One end of an outdoor, oil-filled transformer tank needs its cooling wall, 500 a year, to give off about 350 W with the oil 48 K above the air, at some 290 W per m² of surface. Measured from the upper edge of the tank's pan, it closes an opening 650 mm high up to an 8 mm thick band, laps 15 mm behind both, and butts against corner angles 188 mm to each side of its middle; 250 mm is free outside, and 8 mm round bars will be welded across any fins, centred 3 mm inside their tips and 4.1 mm beyond their upper and lower ends. Inside pressure swings between 32 kPa under and 27 kPa over the air's, plus up to 6 kPa of oil head, at -25 to 97 °C.

350 W at 290 W/m² asks for 1.2 m². A flat sheet of 376 x 650 mm offers 0.24, so the wall is folded into fins. Seven fins, 110 mm deep, bring it to 1.24 m².

The folds set the sheet. A fin side is held at both edges, so at 33 kPa its stress is 0.033 x (110/1)² / 2 = 200 MPa in 1.0 mm steel that yields at 235. The wall can therefore flex with the oil.

Each fin is 7 mm wide inside for the oil. At 45 mm pitch, 36 mm stays open between fins for rising air. The wall is folded from mild steel coil in one piece, which leaves only the fins' ends to weld. These are pinched shut under a low ridge that carries the weld. A pinch of 1.4 mm a side that ran out before the folds would leave the sheets 4.2 mm apart inside, and 7 mm near the folds, too wide a gap for a weld on 1 mm sheet. Each side is therefore pressed in by 3.5 mm, half the fin's inside width, along the whole end from the flat sheet to the tip, so that the sheets meet under the weld. The ridge starts 8 mm out from the flat sheet, clear of the band, and runs out over the last 8 mm before the tip, where the round bar crosses. The flat sheet is 680 mm high for the two laps. These are drawn unbroken, but a fold can't stop short of the coil's edge, so both edges must be notched 15 mm deep across every fin before folding. The welds along pan and band then run on across the fins' feet.

CAD program (build123d, mm):

```python
"""Short fin wall."""

from build123d import *

SIDES = (-1, 1)
TANK_W = 442
PLATE = 5
BAND_T = 8
THIN_SHEET = 1
FIN_H, FIN_PITCH, FIN_GAP, FIN_TIP_R, PINCH_H, PINCH_FLAT, PINCH = 650, 45, 7, 3, 22, 3, 3.5
BEAD_L, BEAD_W, BEAD_DEPTH, BEAD_TAPER, FIN_SEAM_H, FIN_SEAM_RUN_OUT = 360, 26, 1.2, 60, 1.2, 8
CORNER_LEG = 28
WALL_LAP = 15  # inside pan and band
FIN_ROD_D, FIN_ROD_OVER, FIN_ROD_IN, FIN_ROD_GAP = 8, 10, 3, 0.1
WALL_Y = TANK_W / 2 - PLATE


class ShortWall:
    fins, depth, sheet, beaded = 7, 110, THIN_SHEET, False


def outline(corners, plane=Plane.XY):
    """A closed sketch through (u, v) corners; a third number rounds that corner."""
    with BuildSketch(plane) as sketch:
        with BuildLine():
            Polyline([corner[:2] for corner in corners], close=True)
        make_face()
        for u, v, radius in (corner for corner in corners if len(corner) == 3):
            fillet(sketch.vertices().sort_by_distance((u, v, 0))[0], radius)
    return sketch.sketch


def pinch(wall):
    """The dent that a jaw leaves over z = 0, in one side of a fin's end; it runs on across the folds, and is half the gap deep."""
    reach = 2 * PINCH_H + PINCH_FLAT  # its slopes run on outside the fin
    with BuildPart() as part:
        extrude(outline([(-reach, -PINCH), (reach, -PINCH), (PINCH_FLAT, PINCH), (-PINCH_FLAT, PINCH)], Plane.XZ), wall.depth, both=True)
    return part.part


def fin(wall, skin=0):
    """One fin along y, its ends pinched shut under a welded ridge and a bead pressed into each side of a deep one; less a skin, the oil in it."""
    half, end, ridge = FIN_GAP / 2 + wall.sheet, FIN_H / 2, FIN_H / 2 + FIN_SEAM_H
    top = [(-half, end), (BAND_T, end), (BAND_T + FIN_SEAM_RUN_OUT, ridge), (wall.depth - FIN_SEAM_RUN_OUT, ridge), (wall.depth, end)]
    section = outline([(0, -ridge), (half, -end), (half, end), (0, ridge), (-half, end), (-half, -end)], Plane.XZ)
    elevation = outline(top + [(y, -z) for y, z in reversed(top)], Plane.YZ)
    views = [offset(view, -skin, kind=Kind.INTERSECTION) if skin else view for view in (section, elevation)]
    with BuildPart() as part:
        with Locations((0, wall.depth / 2 - skin)):
            Box(2 * (half - skin), wall.depth, 2 * ridge)
        fillet(part.edges().filter_by(Axis.Z).group_by(Axis.Y)[-1], FIN_TIP_R - skin)
        for view in views:
            extrude(view, 2 * wall.depth, both=True, mode=Mode.INTERSECT)
        for way in SIDES:
            flank = Plane((way * (half - skin), wall.depth / 2, 0), x_dir=(0, 0, 1), z_dir=(-way, 0, 0))
            with Locations(flank), GridLocations(FIN_H, 0, 2, 1):
                add(pinch(wall), mode=Mode.SUBTRACT)
            if wall.beaded:
                with BuildSketch(flank):
                    SlotOverall(BEAD_L, BEAD_W)
                extrude(amount=BEAD_DEPTH, taper=BEAD_TAPER, mode=Mode.SUBTRACT)
    return part.part


def fin_rods(wall):
    """Across the lower and the upper ends of the fins, where the ridges run out at the tips; each weld is as long as the pinched fin is thick."""
    reach = (FIN_H + FIN_ROD_D) / 2 + FIN_ROD_GAP
    return [Pos(0, wall.depth - FIN_ROD_IN, FIN_H / 2 + side * reach) for side in SIDES]


def make_fin_rod(wall):
    with BuildPart() as part:
        with BuildSketch(Plane.YZ):
            Circle(FIN_ROD_D / 2)
        extrude(amount=(wall.fins - 1) * FIN_PITCH / 2 + FIN_ROD_OVER, both=True)
    return part.part


wall = ShortWall
half_length = WALL_Y

with BuildPart() as part:
    with Locations((0, 0, FIN_H / 2)):
        Box(2 * (half_length - CORNER_LEG), wall.sheet, FIN_H + 2 * WALL_LAP, align=(Align.CENTER, Align.MAX, Align.CENTER))
        with GridLocations(FIN_PITCH, 0, wall.fins, 1):
            add(fin(wall))
            add(fin(wall, wall.sheet), mode=Mode.SUBTRACT)
    with Locations(fin_rods(wall)):
        add(make_fin_rod(wall), mode=Mode.SUBTRACT)

result = part.part
```
